Fifty of these are needed a year, two for each milling machine, to hold the ball nut of a feed screw on a casting. Datum is the screw's axis and the rear face of the nut's flange. The nut's body is 35.98 mm in diameter and reaches 50 mm back; its flange takes six M6 screws on a 47 mm circle, at 45, 90 and 135 degrees and opposite, counted from the direction square to the casting.

The casting's seat lies 35 mm from the axis. It has four M6 threads, 25 mm to either side and 27 and 46 mm back, and a 10 mm pin that stands out 10 mm on the middle line, 27 mm back. Around the nut runs a moving trough, 35 mm to each side of the axis and 24 mm beyond it. Thrust is 4 kN, with peaks of 10 kN, in oil.

A plain block serves best: the seat must lie parallel to the bore, and both are milled and bored in S235 without special tools.

The trough sets the section. I make the block 64 mm wide, which leaves 3 mm at each side, and stop it 22 mm beyond the axis, 2 mm short of the trough. It is 55 mm long, so the 36 mm bore supports the whole nut body.

The pin takes the thrust, so the screws needn't rely on friction. At 10 kN its shear is 10,000 / 78.5 = 127 MPa, and it presses on the block with 10,000 / (10 x 10) = 100 MPa. The four fixing screws sink in deep counterbores from the far side, as their heads would otherwise meet the trough. These pass the bore with 1.5 mm of metal, so the row positions leave little freedom for a larger screw.

The model, in OpenSCAD:

```openscad
// Nut bracket.

$fn = 96;

eps = 0.01;

// M6
PITCH = 1;
CLEAR = 6.6;
COUNTERBORE = 11;

NUT_SEAT = 35;
NUT_BRACKET_L = 55;
NUT_BRACKET_HALF = 32;
NUT_FLAT = 22;
NUT_BORE = 36;
NUT_SCREWS = [for (k = [0:7]) let (a = 360 * k / 8, p = 47 / 2 * [cos(a), sin(a)])
    if (abs(p[0]) < 20) p];  // ball nut DIN 69051, 20 x 10
NUT_BRACKET_SCREWS = [for (y = [-25, 25], z = [-46, -27]) [y, z]];
SCREW_SEAT = -5;
NUT_DOWEL_Z = -27;
DOWEL_DEPTH = 11;  // the dowel takes the thrust

// A cylinder along x, centred on (y, z).
module rod_x(start, end, centre, d) {
    translate([start, centre[0], centre[1]])
        rotate([0, 90, 0])
            cylinder(d = d, h = end - start);
}

// Blind thread down from z = 0, drilled two pitches deeper.
module tapped(depth, d) {
    translate([0, 0, -depth])
        cylinder(d = d, h = depth + eps);
    translate([0, 0, -depth - 2 * PITCH])
        cylinder(d = d - PITCH, h = depth + 2 * PITCH + eps);
}

module counterbored(centre) {
    rod_x(SCREW_SEAT, NUT_FLAT + eps, centre, COUNTERBORE);
    rod_x(-NUT_SEAT - eps, NUT_FLAT + eps, centre, CLEAR);
}

// Chamfers the mouth of a bore about z, at z = 0.
module lead_in(d, size = 0.5) {
    translate([0, 0, -size - eps])
        cylinder(r1 = d / 2 - eps, r2 = d / 2 + size + eps, h = size + 2 * eps);
}

difference() {
    translate([-NUT_SEAT, -NUT_BRACKET_HALF, -NUT_BRACKET_L])
        cube([NUT_SEAT + NUT_FLAT, 2 * NUT_BRACKET_HALF, NUT_BRACKET_L]);

    translate([0, 0, -NUT_BRACKET_L - eps])
        cylinder(d = NUT_BORE, h = NUT_BRACKET_L + 2 * eps);
    lead_in(NUT_BORE);

    for (p = NUT_SCREWS)
        translate(p)
            tapped(14, 6);

    for (p = NUT_BRACKET_SCREWS)
        counterbored(p);

    rod_x(-NUT_SEAT - eps, DOWEL_DEPTH - NUT_SEAT, [0, NUT_DOWEL_Z], 10);
}
```
